A cable is laid into an open-fronted lug, and this nut then closes the lug and backs the screw that clamps the cable. Heights are from the bottom of the cable seat.
- Lug: channel 26 long. Its grooves are 24.8 wide across both and start at 21.5. Their roof is at 27.0 on the outside and slopes 20° down toward a mouth 20 wide. The lug ends at 32.
- The nut goes in endways over a cable up to 19.7 across its insulation.
- Screw: M16, in the middle of the lug, tightened to 31 N·m.
- The lug's walls must not spread under that load.
- It is taken out and put back by hand at each connection.
- 160,000 a year.

The screw pushes back with 31/(0.2 × 0.016) = 9.7 kN, and the nut has to pass that to two narrow ledges. Its section is the same all along the sliding direction, so I extrude it in 6061-T6, saw it to 26 mm, then drill, tap and tin it.

The shoulders slope at 20° like the groove's roof. Under load they hook the lug's walls and pull them inward, where flat shoulders would let them spread.

The nut bends across the screw hole, where only 10 mm of its length is left. A plate that ended under the ledges would be about 4.4 mm thick there and would yield. So a neck 19.6 mm wide rises through the mouth and makes the nut 11.3 mm high. The stress is then 4850 × 6/(10 × 11.3²/6) = 137 MPa, against about 240 MPa at yield. The same height gives the M16 thread 0.7 diameters.

The underside lies 21.7 mm above the seat, 2 mm over the thickest cable. Play is 0.2 mm a side, so it slides by hand.

The part in build123d (millimetres):

```python
"""Slide nut, as it sits in the lug. z = 0 lies 16 below the bottom of the cable seat."""

from math import radians, tan
from build123d import *

UP = (Align.CENTER, Align.CENTER, Align.MIN)
LUG_L = 26
SET_D = 16
GROOVE_W, GROOVE_Z, HOOK = 24.8, (37.5, 43), 20  # the nut passes over a cable's insulation and hooks the walls inward
NUT_W, NUT_TOP, NUT_PLAY = 19.6, 49, 0.2


def rounded(*corners):
    """Outline through corners (x, y), or (x, y, radius) where it is round."""
    with BuildSketch() as outline:
        Polygon(*[corner[:2] for corner in corners], align=None)
        for x, y, radius in (corner for corner in corners if len(corner) == 3):
            fillet(outline.vertices().sort_by_distance((x, y, 0))[0], radius)
    return outline.sketch


def ledge(x):
    """A point on the slanted face by which lug and slide nut hook together."""
    return x, GROOVE_Z[1] + (x - GROOVE_W / 2) * tan(radians(HOOK))


def nut_section():
    half, low = GROOVE_W / 2 - NUT_PLAY, GROOVE_Z[0] + NUT_PLAY
    with BuildSketch() as section:
        add(rounded((0, low), (half, low, 0.8), (*ledge(half), 0.4), (*ledge(NUT_W / 2), 0.4), (NUT_W / 2, NUT_TOP, 0.5), (0, NUT_TOP)))
        mirror(about=Plane.YZ)
    return section.sketch


with BuildPart() as nut:
    with BuildSketch(Plane.XZ):
        add(nut_section())
    extrude(amount=LUG_L / 2, both=True)
    Cylinder(SET_D / 2, NUT_TOP, align=UP, mode=Mode.SUBTRACT)  # M16

result = nut.part
```
